Design the shoe that keeps the left side of a soil-tilling machine from sinking, and shields the bottom of its chain case from stones.

Measure heights from the blades' lowest point, x forwards from the rotor's axis, and depth outwards from the case's flange face. The case wall's underside is an arc of 96 mm radius about x -1, height 222, so its lowest point is at 126. The wall and lid reach 62 mm out from the flange. The flange itself is 6 mm thick and hangs down to 105. Two M8 case bolts sit in it at (-72, 142) and (85, 158), and a socket must still fit on them.

The machine must be able to work 100 mm deep. It moves forwards, and is sometimes backed up while lowered. At worst the shoe bears half the machine's weight, 2,000 N, on abrasive ground. 300 a year.

The shoe rubs on stony ground under load, so I make it from 6 mm S355, laser cut and folded. It sits directly under the case wall, which puts its sole at 120 mm, 20 above the deepest ground line asked for. The flange's edge runs 15 mm in the ground before the shoe bears.

Both ends rise by 40 mm at about 30°, so it rides over stones forwards and when backing. That also makes it symmetric, and it can't be fitted the wrong way round. The flat is about 135 mm long between the bends. The rear bolt limits it: the rising end passes 13.4 mm from that bolt's centre, which leaves room for a socket. The bends have a 14 mm inside radius.

It is 80 mm wide, so it covers the full depth of the case and stands out about 18 mm past the lid, whose lower edge is then shielded too. It is welded to the flange and the wall, clear of the bolts, and powder coated with the case.

CAD program (CadQuery, mm):

```python
"""Skid."""

from math import atan2, cos, degrees, dist, radians, sin
import cadquery as cq

ROTOR_R = 215
ROTOR = (0, ROTOR_R)
GEARBOX = (-38, 593)
CENTRES = dist(GEARBOX, ROTOR)
CHAIN_ANGLE = degrees(atan2(ROTOR[1] - GEARBOX[1], ROTOR[0] - GEARBOX[0]))
CASE_R = 93
CASE_T = 3
WALL_L = CENTRES - 7
SKID_T = 6
SKID_W = 80
BEND_R = 14
BEND_ANGLE = degrees(atan2(40, 140 - 72))


def toward(point, length, angle):
    return point[0] + length * cos(radians(angle)), point[1] + length * sin(radians(angle))


SKID_Z = toward(GEARBOX, WALL_L, CHAIN_ANGLE)[1] - CASE_R - CASE_T - SKID_T

z = SKID_Z + SKID_T / 2

# The right half of the section, from the lower bend corner round to the upper one
mitre = SKID_T / 2 / cos(radians(BEND_ANGLE / 2))
right = [
    toward((72, z), -mitre, 90 + BEND_ANGLE / 2),
    toward((140, z + 40), -SKID_T / 2, 90 + BEND_ANGLE),
    toward((140, z + 40), SKID_T / 2, 90 + BEND_ANGLE),
    toward((72, z), mitre, 90 + BEND_ANGLE / 2),
]
left = [(-x, y) for x, y in reversed(right)]

# The inside of each bend has the bend radius, the outside a sheet thickness more
inside = cq.selectors.BoxSelector((-73, z + 1, -1), (73, z + SKID_T, SKID_W + 1))

result = (
    cq.Workplane("XY")
    .polyline(right + left)
    .close()
    .extrude(SKID_W)
    .edges("|Z")
    .edges(inside)
    .fillet(BEND_R)
    .edges("|Z")
    .edges("<Y")
    .fillet(BEND_R + SKID_T)
)
```
